Job: lock two telescoping crutch tubes, and release them under a thumb. All distances are from the tubes' common axis.

The inner tube's wall runs from 8 to 9.5 mm and the outer tube's from 9.8 to 11.1 mm. Both have 7.8 mm holes that line up. The button is carried by a spring strip 0.61 mm thick, with a 3.1 mm hole, whose outer face rests at 6.25 mm. A fixed stop lies 7.4 mm below the strip's inner face, so for a press of 6.4 mm nothing may hang more than 1 mm below that face.

Locked, it takes 1,110 N across itself between the two walls, and must stand out 4 to 5 mm for the thumb. Pressed in by 6.4 mm, it must clear the outer tube altogether but stay in the inner tube's hole. It rubs along the outer bore while the tubes slide, and gets wet. Each crutch has two, so 120,000 a year.

The shape is a stepped pin with a dome, which suits cold heading from wire at this volume. Soft C10C steel lets the stem be staked, and nickel plating resists wet and rubbing.

The body is 7.5 mm across, with 0.3 mm of play in the holes. It stands 9.4 mm above the strip, so its top is 15.65 mm from the axis, 4.5 mm proud. Pressed in 6.4 mm, the top lies at 9.25 mm: 0.55 mm under the outer bore, and still 1.25 mm into the inner wall.

The end is a full hemisphere, which is kind to the thumb and slides along the bore. The straight part below it reaches 11.9 mm, past the outer tube's surface, so the load crosses the full diameter: 1,110 / 44 = 25 MPa in shear.

A 3 mm stem passes through the strip and is staked to a head 4.6 mm across and 1 mm high. The shoulder above takes the spring's push.

The model, in CadQuery:

```python
"""Button, as staked. Its origin is on the strip's outer face, 6.25 mm from the tubes' axis; z runs outward."""

import math

import cadquery as cq

BUTTON_D, BUTTON_H = 7.5, 9.4
STAKE_D = 3
STAKE_HEAD_D = 4.6
STAKE_HEAD_H = 1
STRIP_T = 0.61

r, under = BUTTON_D / 2, -STRIP_T - STAKE_HEAD_H
k = r * math.sqrt(0.5)

button = (
    cq.Workplane("XZ")
    .moveTo(0, under)
    .lineTo(STAKE_HEAD_D / 2, under)
    .lineTo(STAKE_HEAD_D / 2, -STRIP_T)
    .lineTo(STAKE_D / 2, -STRIP_T)
    .lineTo(STAKE_D / 2, 0)
    .lineTo(r, 0)
    .lineTo(r, BUTTON_H - r)
    .threePointArc((k, BUTTON_H - r + k), (0, BUTTON_H))
    .close()
    .revolve(360, (0, 0, 0), (0, 1, 0))
)

result = button
```
